Two lenses in a microscope eyepiece must be held a fixed distance apart. Both are 26 mm in diameter and sit in a cell bored 26.05 mm. A threaded ring presses the stack together from the eye's side.

The faces that look at each other both bulge towards the gap. The lower one has a radius of 41.2 mm, the upper one 21.4 mm. On the axis they must be 0.4 mm apart, and they must never touch. Both are used out to a diameter of 24.6 mm, so nothing may stand inside that.

The lenses have no flat rims on these sides. Light that strikes the spacer must not glare into the eye. The eyepiece is assembled by hand, from above. Two per microscope, 200 a year.

A ring between two bulging faces touches them only with its inner edges, so its bore and length belong together. I put the bore at the limit, 24.6 mm. The outside is 26.0 mm, guided by the cell, which leaves a wall of 0.7 mm.

At a radius of 12.3 mm the lower face has fallen back by 41.2 - √(41.2² - 12.3²) = 1.88 mm, and the upper one by 3.89 mm. With the 0.4 mm on the axis, the ring is 6.17 mm long.

The bore needs the same care as the length: 0.1 mm more in diameter brings the lenses 0.05 mm closer, an eighth of the gap. Both edges must be free of burrs, but not chamfered.

Aluminium bar suits a thin ring like this. It is turned, bored and parted, then anodised black.

CAD program (CadQuery, mm):

```python
"""Eyepiece spacer."""

from math import copysign, sqrt
import cadquery as cq


class Lens:
    """A lens or cemented group: its diameter, the clear diameters of its front and back, the height of its first vertex, and then radius, thickness, glass, radius and so on.
    A radius is positive if its centre lies above it. A hollow face has a flat land outside its clear diameter."""

    def __init__(self, d, front_d, back_d, z, *surfaces):
        self.d, self.front_d, self.back_d, self.surfaces = d, front_d, back_d, surfaces
        self.low, self.high = z, z + sum(surfaces[1::3])

    @staticmethod
    def sag(radius, d):
        return radius - copysign(sqrt(radius**2 - d**2 / 4), radius)

    def front(self, d):
        return self.low + self.sag(self.surfaces[0], d)

    def back(self, d):
        return self.high + self.sag(self.surfaces[-1], d)


FIELD_LENS = Lens(26, 24.4, 24.6, 16.8, 119, 6.3, "N-LASF44", -21.5, 3.9, "N-SF57", 18.6, 8.6, "N-PSK53A", -41.2)
EYE_LENS = Lens(26, 24.6, 21, 36, 21.4, 10.8, "N-SF57", 80)
EYE_SPACER_Z = FIELD_LENS.back(FIELD_LENS.back_d), EYE_LENS.front(EYE_LENS.front_d)


def make_ring(outside, inside, height):
    """A plain ring that stands on z = 0."""
    return cq.Workplane("XY").circle(outside / 2).circle(inside / 2).extrude(height)


result = make_ring(EYE_LENS.d, EYE_LENS.front_d, EYE_SPACER_Z[1] - EYE_SPACER_Z[0])
```
